We need the pin on which a palletizing robot's slew stop turns. It stands on the slew axis in the 25 mm steel floor plate. A steel lever, 50 mm thick with a 90 mm hub, lies on the plate and turns about the pin by 13° either way. The holes in plate and lever will be bored to suit you. The lever must float freely but not lift off; a 50 mm washer, 3 mm thick, with an M16 × 25 screw will hold it down. Above the lever there is 50 mm of room. Below, nothing may stand out of the plate, which is grouted to the floor.

In the worst case, an unbraked slew at full speed, the lever pushes the pin sideways with 33 kN. The blow meets the lever near its top, centred 38 mm above the plate. That is rare. The place is greasy and closed. 150 a year.

The plate's hole is bored 40.4 mm, so that the pin drops in, and the lever's 40.5 mm. The pin is thus held only where it is welded. The 33 kN acts 38 mm above the plate, and the weld that the pin needs (see below) begins 10 mm under the plate's face, so the pin's root sees up to 33 kN × 48 mm = 1,584 N m. At 40 mm diameter that is 1,584,000 / 6,283 = 252 MPa, which S355 bears and S235 doesn't.

Bright round bar already has the size and surface for a joint that moves this seldom, so the pin is sawn to 70.5 mm and not turned. It goes 20 mm into the 25 mm plate. The 5 mm left below is room for the weld, and nothing stands out under the plate.

A weld in those 5 mm alone doesn't hold the pin. Even if it fills them, it has π × 40² / 4 × 5 = 6,283 mm³ against 33 kN × 60.5 mm = 2,000 N m. That is about 320 MPa in shear, and mild steel yields at 130. Before the pin goes in, the plate's hole is therefore bevelled from below, at 45° and 15 mm deep, and the groove is then welded full, flush with the plate. So the weld grips 10 mm of the pin's flank and sees 33 kN × 53 mm / 12,566 mm³ = 139 MPa, where the pin's S355 yields at about 200 in shear.

Above the plate it is 50.5 mm tall. The washer clamps on the pin's end, and the 50 mm lever keeps 0.5 mm of play. The M16 thread is 26 mm deep. Its hole, with the drill's point, ends about 14 mm above the plate, so the root section, where bending is highest, stays solid.

The model below is the pin alone, and its steel is S355. The 40.4 mm hole with its bevel, which is 70.4 mm wide at the plate's underside, is asked of the plate's designer, and the 40.5 mm hole of the lever's.

The part in build123d (millimetres):

```python
"""Stop pivot."""

import functools
from build123d import *

STOP_T = 50
STOP_PIVOT, STOP_PIVOT_IN, STOP_PLAY = 40, 20, 0.5
PITCH = {3: 0.5, 4: 0.7, 5: 0.8, 6: 1, 8: 1.25, 10: 1.5, 12: 1.75, 16: 2}
CORE = {3: 2.5, 4: 3.3, 5: 4.2, 6: 5, 8: 6.8, 10: 8.5, 12: 10.2, 16: 14}
UP = (0, 0, 1)
BACK = (0, 1, 0)
RIGHT = (1, 0, 0)
CUT = Mode.SUBTRACT
STANDING, HANGING = (Align.CENTER, Align.CENTER, Align.MIN), (Align.CENTER, Align.CENTER, Align.MAX)


def at(x, y, z, up=UP, along=None):
    """A place whose own z points up and whose own x points along."""
    return Plane((x, y, z), x_dir=along or (BACK if abs(up[0]) == 1 else RIGHT), z_dir=up).location


def disc(d, z0, z1, mode=Mode.ADD, centre=(0, 0)):
    with Locations((*centre, z0)):
        Cylinder(d / 2, z1 - z0, align=STANDING, mode=mode)


def drill(places, d, depth):
    with Locations(*places):
        Cylinder(d / 2, depth, align=HANGING, mode=CUT)


def tap(places, size, depth):
    """Blind threads, with the core hole three pitches deeper and the drill's point."""
    core, floor = CORE[size], depth + 3 * PITCH[size]
    drill(places, size, depth)
    drill(places, core, floor)
    with Locations(*[p * Pos(0, 0, -floor) for p in places]):
        Cone(0, core / 2, 0.3 * core, align=HANGING, mode=CUT)


@functools.cache
def make_stop_pivot():
    """Of S355; stands in the floor plate, and is welded from below, in a bevel 15 deep round the plate's hole"""
    with BuildPart() as pivot:
        disc(STOP_PIVOT, -STOP_PIVOT_IN, STOP_T + STOP_PLAY)
        tap([at(0, 0, STOP_T + STOP_PLAY)], 16, 26)
    return pivot.part


result = make_stop_pivot()
```
